- Front end of a servo motor: carries the front bearing and bolts the motor to the machine. 4,000 a year.
- Datum: mounting face, on the shaft's axis; distances run rearward. Places (x, y) are seen from the front, x to the right and y up.
- Machine: 95 j6 pilot, up to 3 mm proud; four 10 mm holes on 115 mm, on the diagonals.
- Bearing 47 x 14 mm, front face at 9.6, its outer ring bonded in with retaining compound and held both ways; a 47 x 1.75 circlip goes in front.
- Optional seal 52 x 7 mm, pressed in from the front.
- Housing: 98.4 mm square, its corners cut away where x and y both pass 33.7, to clear the mounting bolts; face at 10.2, bore 90.5; sealed by a 1.5 mm cord O-ring. M4 threads at (±29.2, ±44.6) and (±44.6, ±29.2); their screw heads must not touch the machine. A 3 mm dowel at (-20.5, -44.4) stands 2.5 mm out of it.
- Winding begins at 16.7, outside 62 mm diameter; the rotor begins at 27.5.
- Loads: 450 N rearward through the bearing, 19.8 N m about the axis. Up to 120 °C.

The bearing must run true to the pilot, and the motor's whole reaction passes through this piece. A380 die casting suits 4,000 a year, because ribs and pockets come free and only the seats and holes need cutting. Pilot, mounting face and bearing seat are turned in one clamping.

The bearing's outer ring rests on a rear shoulder 1.8 mm thick. The 450 N push shears it at 450 / (π x 47 x 1.8) = 1.7 MPa. The circlip groove in front stops the ring the other way, and the 52 mm seal seat opens ahead of it.

The rear hub is 56 mm across and ends at 25.4 mm, so it reaches inside the winding and stops 2.1 mm short of the rotor. A 6 mm spigot with the O-ring's groove enters the housing.

Screw pockets are 6.2 mm deep, which sinks a 4 mm head below the mounting face and leaves 4 mm of metal under it. The corners are cored from behind, so that they don't cast as thick lumps.

The model, in build123d:

```python
"""Front end bell. z = 0 is the mounting face and +z points toward the machine, so distances rearward are negative."""

import functools
import math
from build123d import *

SQUARE = 98.4
HALF = SQUARE / 2
FLANGE_T = 10.2
CASE_SCREW = (29.2, 44.6)  # one of eight
STOCK = 0.5  # left on the castings for machining
DRAFT_OUT, DRAFT_IN = 2, 3.5
LEAD_IN = 0.5
BOLT_CIRCLE, MOUNT_HOLE, EAR_R = 115, 10, 8
PILOT_D, PILOT_H = 95, 2.7
RECESS_D, RECESS_FLOOR = 83.4, -13
HUB_D = 57
SHELF_D, SHELF_Z = 68, -4
RIB_W, RIB_Z, RIB_PAD_R = 12.4, -0.6, 31.5
NOTCH_R, NOTCH_FLOOR, NOTCH_SLANT = 4.2, -6.2, 48  # pockets of the case screws
SEAL_D, SEAL_W = 52, 7  # seat for the optional lip seal DIN 3760 20 x 52 x 7
BELL_WALL = 3.4
FRONT_WEB = RECESS_FLOOR - 3
FRONT_REGISTER = 90.5
SPIGOT_L = 6
SPIGOT_PLAY = 0.1
GROOVE_W = 2
GROOVE_DEPTH = 1.25
INNER_HUB_D = 56
BACK_POCKETS = [(47.6, 3, 14, 18.5), (48.2, 4, 41.5, 48.5), (47.6, 3, 71.5, 76)]  # radius, width and angles, in each corner
SHOULDER_BORE, SHOULDER_T = 41, 1.8  # behind the bearing's outer ring
FRONT_D = 47
FRONT_W = 14
FRONT_BEARING_FACE = -9.6
FRONT_BEARING_BACK = FRONT_BEARING_FACE - FRONT_W
HUB_BACK = FRONT_BEARING_BACK - SHOULDER_T
FRONT_SEAT = FRONT_D + 0.02
BORE_CLIP_T, BORE_CLIP_GROOVE, BORE_CLIP_SLOT = 1.75, 49.5, 1.85  # DIN 472
BORE_CLIP_AT = FRONT_BEARING_FACE + BORE_CLIP_T - BORE_CLIP_SLOT  # the clip bears on the groove's front wall
DOWEL_AT = (-20.5, -44.4)
DOWEL_D = 3
DOWEL_PLAY = 0.1
FRONT_DOWEL_OUT = 2.5
UP = (Align.CENTER, Align.CENTER, Align.MIN)
CLEARANCE = {2: 2.4, 2.5: 2.9, 3: 3.4, 4: 4.5}
DRILL_POINT = 140
FRONT_DOWEL_DEPTH = FRONT_DOWEL_OUT + 0.5  # in the front end bell


def polar(radius, angle):
    return radius * math.cos(math.radians(angle)), radius * math.sin(math.radians(angle))


def lean(height, angle):
    return abs(height) * math.tan(math.radians(angle))


def turned(point, angle):
    return tuple(Vector(*point).rotate(Axis.Z, angle))[:2]


def quartered(points):
    """Points of one corner, repeated round the square."""
    return [turned(p, 90 * k) + tuple(p[2:]) for k in range(4) for p in points]


CASE_SCREWS = quartered([CASE_SCREW[::-1], CASE_SCREW])
MOUNT_HOLES = [polar(BOLT_CIRCLE / 2, 45 + 90 * k) for k in range(4)]


def outline(corners):
    """A face through corners (x, y) or (x, y, radius)."""
    with BuildSketch() as flat:
        with BuildLine():
            Polyline(*[c[:2] for c in corners], close=True)
        make_face()
        for radius in {c[2] for c in corners if len(c) > 2}:
            spots = [Vector(*c[:2]) for c in corners if c[2:] == (radius,)]
            fillet([v for v in flat.vertices() if any((Vector(v) - s).length < 1e-4 for s in spots)], radius)
    face = flat.face()
    return face if face.normal_at().Z > 0 else -face


def ring(corners):
    """The solid that an outline of (radius, z) sweeps about z."""
    return Solid.revolve(Plane.XZ * outline(corners), 360, Axis.Z)


def drilled(d, depth):
    """A blind hole from z = 0 down, with the drill's point."""
    return ring([(0, 0), (d / 2, 0), (d / 2, -depth), (0, -depth - lean(d / 2, 90 - DRILL_POINT / 2))])


def at_back(points, z):
    """Places for holes and screws that enter from behind."""
    return [Location((x, y, z), (180, 0, 0)) for x, y in points]


def at_front(points, z):
    return [Location((x, y, z)) for x, y in points]


def spigot_profile(d, way):
    """A spigot's outside from its root at z = 0, with the O-ring's groove and a lead-in."""
    r, floor = (d - SPIGOT_PLAY) / 2, d / 2 - GROOVE_DEPTH
    near, far = (SPIGOT_L - GROOVE_W) / 2, (SPIGOT_L + GROOVE_W) / 2
    return [(x, way * z) for x, z in [(r, 0), (r, near), (floor, near), (floor, far), (r, far), (r, SPIGOT_L - LEAD_IN), (r - LEAD_IN, SPIGOT_L)]]


def screw_notch():
    """The pocket of one front screw, open to the flange's edge, at its floor."""
    x, y = CASE_SCREW
    side, top = x + NOTCH_R, HALF + 3
    tip = y - NOTCH_R / math.tan(math.radians(NOTCH_SLANT / 2))
    return [(side, top), (side - lean(top - tip, NOTCH_SLANT), top), (side, tip, NOTCH_R)]


@functools.cache
def cast_front_bell():
    top, parting, back = PILOT_H + STOCK, -FLANGE_T - STOCK, HUB_BACK - STOCK
    bore, seal, seal_floor = FRONT_D / 2 - STOCK, SEAL_D / 2 - STOCK, PILOT_H - SEAL_W + STOCK
    hub, shelf, recess, inner_hub = HUB_D / 2, SHELF_D / 2, RECESS_D / 2, INNER_HUB_D / 2
    pilot, spigot, under_shelf = PILOT_D / 2 + STOCK, FRONT_REGISTER / 2 + STOCK, SHELF_Z - BELL_WALL
    channel, shoulder = shelf - BELL_WALL + 0.6, FRONT_BEARING_BACK + STOCK
    with BuildPart() as bell:
        with BuildSketch(Plane.XY.offset(parting)):
            RectangleRounded(SQUARE, SQUARE, EAR_R)
        extrude(amount=STOCK - parting, taper=DRAFT_OUT)
        Cylinder(recess + 1, 3 * FLANGE_T, mode=Mode.SUBTRACT)
        add(ring([
            (SHOULDER_BORE / 2 - STOCK, shoulder), (bore - 0.5, shoulder, 0.8), (bore + 0.2, seal_floor), (seal - 0.4, seal_floor, 0.8), (seal, top), (hub, top),
            (hub + lean(top - SHELF_Z, DRAFT_IN), SHELF_Z, 0.8), (shelf, SHELF_Z, 0.8), (shelf + lean(SHELF_Z - RECESS_FLOOR, DRAFT_IN), RECESS_FLOOR, 1.2),
            (recess - lean(top - RECESS_FLOOR, DRAFT_IN), RECESS_FLOOR, 1.2), (recess, top), (pilot - 0.1, top), (pilot, STOCK),
            (spigot + 0.2, parting), (spigot, parting - SPIGOT_L), (recess + 1.5, parting - SPIGOT_L), (recess + 1, FRONT_WEB),
            (channel, FRONT_WEB), (inner_hub + 1, back), (SHOULDER_BORE / 2 - STOCK + 0.3, back)]))
        # four ribs, each with a pad against the hub
        rib = Plane.YZ.offset(hub - 1) * outline([(side * (RIB_W / 2 + lean(z - RIB_Z, DRAFT_IN)), z, r) for side, z, r in
                                                  ((-1, RECESS_FLOOR - 1, 0.1), (1, RECESS_FLOOR - 1, 0.1), (1, RIB_Z, 0.8), (-1, RIB_Z, 0.8))])
        with BuildSketch(Plane.XY.offset(RIB_Z - 1)) as pads:
            with PolarLocations(RIB_PAD_R - 2.5, 4, 45):
                RectangleRounded(5, RIB_W - 0.6, 1.2)
        extrude(amount=top - RIB_Z + 1, taper=DRAFT_IN)
        with PolarLocations(0, 4, 45):
            add(Solid.extrude(rib, (recess - hub + 2, 0, 0)))
        # the shelf, the ribs and the corners are cored from behind
        add(ring([(inner_hub, back), (inner_hub + lean(back - under_shelf, DRAFT_OUT + 0.5), under_shelf, 0.8), (channel, under_shelf, 0.8),
                  (channel + lean(FRONT_WEB - under_shelf, DRAFT_IN), FRONT_WEB, 0.8), (shelf, FRONT_WEB), (shelf, back)]), mode=Mode.SUBTRACT)
        with BuildSketch(Plane.XY.offset(parting)):
            with PolarLocations(0, 4):
                for radius, width, start, end in BACK_POCKETS:
                    SlotArc(Edge.make_circle(radius, start_angle=start, end_angle=end), width)
        extrude(amount=-BELL_WALL - parting, taper=DRAFT_IN, mode=Mode.SUBTRACT)
        with BuildSketch(Plane.XY.offset(FRONT_WEB)):
            with PolarLocations((inner_hub + recess) / 2, 4, 45):
                RectangleRounded(recess - inner_hub - 3, RIB_W - 2 * BELL_WALL + 1.6, 2)
        pockets = extrude(amount=RIB_Z - BELL_WALL - FRONT_WEB, taper=DRAFT_IN, mode=Mode.PRIVATE)
        add([pocket.fillet(0.8, pocket.edges().group_by(Axis.Z)[-1]) for pocket in pockets.solids()], mode=Mode.SUBTRACT)
        # pockets of the case screws, and cored mounting holes
        for corners in (screw_notch(), [(-c[0], *c[1:]) for c in screw_notch()]):
            with BuildSketch(Plane.XY.offset(STOCK)):
                with PolarLocations(0, 4):
                    add(outline(corners))
                offset(amount=lean(STOCK - NOTCH_FLOOR, DRAFT_IN), kind=Kind.INTERSECTION)
            extrude(amount=NOTCH_FLOOR - STOCK, taper=DRAFT_IN, mode=Mode.SUBTRACT)
        with Locations(*at_front(MOUNT_HOLES, parting)):
            Cone(MOUNT_HOLE / 2 - 0.9, MOUNT_HOLE / 2 - 0.25, STOCK - parting, align=UP, mode=Mode.SUBTRACT)
    return bell.part


def front_bell_bore():
    """Seal seat, bearing seat and shoulder, from the front."""
    seal, seat, floor, shoulder = SEAL_D / 2, FRONT_SEAT / 2, PILOT_H - SEAL_W, SHOULDER_BORE / 2
    return [(seal + 0.3, PILOT_H), (seal, PILOT_H - 0.8), (seal, floor), (seat + LEAD_IN, floor), (seat, floor - LEAD_IN), (seat, FRONT_BEARING_BACK),
            (shoulder, FRONT_BEARING_BACK), (shoulder, HUB_BACK)]


far, pilot = SQUARE, PILOT_D / 2
with BuildPart() as bell:
    add(cast_front_bell())
    # mounting face, pilot and hub
    add(ring([(0, PILOT_H), (pilot - 0.8, PILOT_H), (pilot, PILOT_H - 0.8), (pilot, 0), (far, 0), (far, 5), (0, 5)]), mode=Mode.SUBTRACT)
    add(ring([(0, PILOT_H), *front_bell_bore(), (0, HUB_BACK)]), mode=Mode.SUBTRACT)
    with Locations((0, 0, BORE_CLIP_AT)):
        Cylinder(BORE_CLIP_GROOVE / 2, BORE_CLIP_SLOT, align=UP, mode=Mode.SUBTRACT)
    # seat on the housing, spigot and the hub's back
    spigot = [(r, z - FLANGE_T) for r, z in spigot_profile(FRONT_REGISTER, -1)]
    clear = INNER_HUB_D / 2 + 3
    add(ring([(far, -FLANGE_T), *spigot, (clear, spigot[-1][1]), (clear, HUB_BACK), (0, HUB_BACK), (0, -30), (far, -30)]), mode=Mode.SUBTRACT)
    with Locations(*MOUNT_HOLES):
        Hole(MOUNT_HOLE / 2)
    with Locations(*CASE_SCREWS):
        Hole(CLEARANCE[4] / 2)
    with Locations(*at_back([DOWEL_AT], -FLANGE_T)):
        add(drilled(DOWEL_D + DOWEL_PLAY, FRONT_DOWEL_DEPTH), mode=Mode.SUBTRACT)

result = bell.part
```
